Floor of a sanding robot's force box; the moving carriage hangs below. Origin: centre of the box's lower end, z up.
- Box: square tube, 110 outside, wall 2.5, to be centred; four M4 × 90 screws on a 92 square, 78 of them inside the tube and 7 in the lid.
- Standing on z = 2: an air cylinder, M4 threads at (±9, ±9), its Ø8 rod going down the centre; a valve, M4 threads at (34, −25.5) and (34, 10.5). Their screws are M4 × 16 and enter by 7.
- Two ball bushes, Ø21 × 57, for Ø12 shafts at (0, ±30.5), each tilted by up to 3.3 N m.
- A rubber boot grips a Ø100 seat, 4 high, with an inner bead 0.6 × 2. It pumps 70 l/min into the box.
- The carriage rises to z = −16.
- 2,000 a year.

Many holes in exact places make this a milled plate, 6061-T6, tumbled and anodised. It is 10 thick. A Ø104.8 spigot, 2 high, centres the tube, and the boot's seat, Ø100 × 4, hangs below, 2 mm clear of the carriage. In the middle the plate is thus 16 thick.

The ball bushes use that thickness. Their Ø21 bores are 14.5 deep and end on a 1.5 shoulder, through which a Ø16 hole passes the shaft. A tilt of 3.3 N m presses the bore with only about 4.5 MPa.

Screws for cylinder and valve enter from below, their heads sunk 7 deep inside the boot. That leaves 9 mm under each head, so M4 × 16 engages by 7. The corner screws sink 5 deep.

Another Ø16 hole lets the boot breathe. At 70 l/min the air moves at 6 m/s and costs next to no force. A groove round the seat, 0.6 × 2, locks the boot's bead.

CAD program (CadQuery, mm):

```python
"""Unit bottom plate."""

import cadquery as cq

LEAD_IN = 0.4
CLEAR = {2: 2.4, 2.5: 2.9, 3: 3.4, 4: 4.5, 5: 5.5, 6: 6.6, 8: 9}
UNIT = 110
UNIT_CORNER = 4
UNIT_BOTTOM = 10
UNIT_SCREWS = 92
UNIT_WALL, UNIT_SPIGOT = 2.5, 2  # the box's wall, and the height of the spigot that centres it
UNIT_PILOT = UNIT / 2 - UNIT_WALL - 0.1
CARRIAGE_GAP = 16
BOOT_SEAT = 50
BOOT_CUFF = 4
BOOT_WAY = (-28, -22)  # the hole through which the boot breathes into the box
CUFF_GROOVE = (0.6, 2)  # depth and width, for the bead in each cuff
STROKE = 20
GUIDE_Y = 30.5
GUIDE = (12, 85)
GUIDE_BUSH = (21, 57)
GUIDE_SHOULDER = 1.5
CYLINDER_SCREWS = 18
ROD_END = 5 + STROKE / 2
ROD_SPACER = (4.3, 8, UNIT_SPIGOT + UNIT_BOTTOM + CARRIAGE_GAP - ROD_END)
VALVE_AT = (34, -7.5)
VALVE_SCREWS = 36


def corners(side):
    return [(x * side / 2, y * side / 2) for x, y in ((1, 1), (-1, 1), (-1, -1), (1, -1))]


def from_above(z):
    return cq.Workplane("XY", origin=(0, 0, z))


def from_below(z):
    """A workplane that faces down; its y runs along -y of the part."""
    return cq.Workplane(cq.Plane(origin=(0, 0, z), xDir=(1, 0, 0), normal=(0, 0, -1)))


GUIDE_SPOTS = [(0, GUIDE_Y), (0, -GUIDE_Y)]
VALVE_SPOTS = [(VALVE_AT[0], VALVE_AT[1] + side * VALVE_SCREWS / 2) for side in (-1, 1)]
SEAT_END, GROOVE_LAND = -UNIT_BOTTOM - BOOT_CUFF, (BOOT_CUFF - CUFF_GROOVE[1]) / 2

plate = from_above(-UNIT_BOTTOM).rect(UNIT, UNIT).extrude(UNIT_BOTTOM).edges("|Z").chamfer(UNIT_CORNER)
spigot = from_above(0).circle(UNIT_PILOT).extrude(UNIT_SPIGOT).faces(">Z").edges().chamfer(LEAD_IN)
seat = from_above(SEAT_END).circle(BOOT_SEAT).extrude(BOOT_CUFF).faces("<Z").edges().chamfer(LEAD_IN)
groove = (
    from_above(SEAT_END + GROOVE_LAND)
    .circle(BOOT_SEAT)
    .circle(BOOT_SEAT - CUFF_GROOVE[0])
    .extrude(CUFF_GROOVE[1])
)

result = (
    plate.union(spigot)
    .union(seat.cut(groove))
    # screws of the box
    .copyWorkplane(from_below(-UNIT_BOTTOM))
    .pushPoints(corners(UNIT_SCREWS))
    .cboreHole(CLEAR[4], 7.5, 5)
    # screws of the valve and the cylinder
    .copyWorkplane(from_below(SEAT_END))
    .pushPoints([(x, -y) for x, y in VALVE_SPOTS + corners(CYLINDER_SCREWS)])
    .cboreHole(CLEAR[4], 7.5, 7)
    # rod
    .copyWorkplane(from_above(UNIT_SPIGOT))
    .pushPoints([(0, 0)])
    .hole(ROD_SPACER[1] + 4)
    # guide bushes, each against its shoulder
    .copyWorkplane(from_above(UNIT_SPIGOT))
    .pushPoints(GUIDE_SPOTS)
    .cboreHole(GUIDE[0] + 4, GUIDE_BUSH[0], UNIT_SPIGOT - SEAT_END - GUIDE_SHOULDER)
    # breathing hole of the boot
    .copyWorkplane(from_above(UNIT_SPIGOT))
    .pushPoints([BOOT_WAY])
    .hole(GUIDE[0] + 4)
)
```
